Padded rollers on a weight bench bear on the user's shins, heels and insteps during leg exercises.

- Each roller sits on a steel tube 25 mm in outside diameter and fills the 135 mm between a shoulder and the tube's end.
- A flat-headed plug, 38 mm across, closes the tube's end and bears on the roller's outer face.
- Load: up to 200 N from one leg, pressed on bare skin.
- The leg should stay near the middle of the roller.
- The roller must not slip round on its tube in use, yet must go on by hand without glue.
- Sweat and wiping with mild cleaner.
- Quantity: 18,000 a year, one pattern for all places.

Bare shins need soft material with some depth, so the roller is moulded foam. It is 90 mm across near its ends and draws in to 74 mm at the middle, which guides the leg to the centre. Even at that waist there are about 24 mm of foam over the tube.

The bore is 23 mm on a 25 mm tube. The foam is stretched by 1 mm all round and grips without glue. The length is the full 135 mm.

The shoulders curve down to end faces 60 mm across, so no sharp rim meets the leg and the 38 mm plug head still has a flat face to bear on. A small groove runs round each shoulder.

With 18,000 a year a mould is justified. It parts along the roller's axis, which lets the waist come out, and side cores form the end faces and the bore.

CAD program (CadQuery, mm):

```python
"""Roller."""

import cadquery as cq

ROLLER_D, ROLLER_L, ROLLER_WAIST, ROLLER_FACE, ROLLER_RIM, ROLLER_BORE, SEAM = 90, 135, 74, 60, (11, 16), 23, 1.2

r, face, (shoulder, rim), length = ROLLER_D / 2, ROLLER_FACE / 2, ROLLER_RIM, ROLLER_L
seam = (shoulder + rim) / 2

result = (
    cq.Workplane("XY")
    .moveTo(0, ROLLER_BORE / 2)
    .lineTo(0, face)
    .radiusArc((shoulder, r), 22)
    .lineTo(seam - SEAM, r)
    .threePointArc((seam, r - SEAM), (seam + SEAM, r))
    .lineTo(rim, r)
    .threePointArc((length / 2, ROLLER_WAIST / 2), (length - rim, r))
    .lineTo(length - seam - SEAM, r)
    .threePointArc((length - seam, r - SEAM), (length - seam + SEAM, r))
    .lineTo(length - shoulder, r)
    .radiusArc((length, face), 22)
    .lineTo(length, ROLLER_BORE / 2)
    .close()
    .revolve(360, (0, 0, 0), (1, 0, 0))
)
```
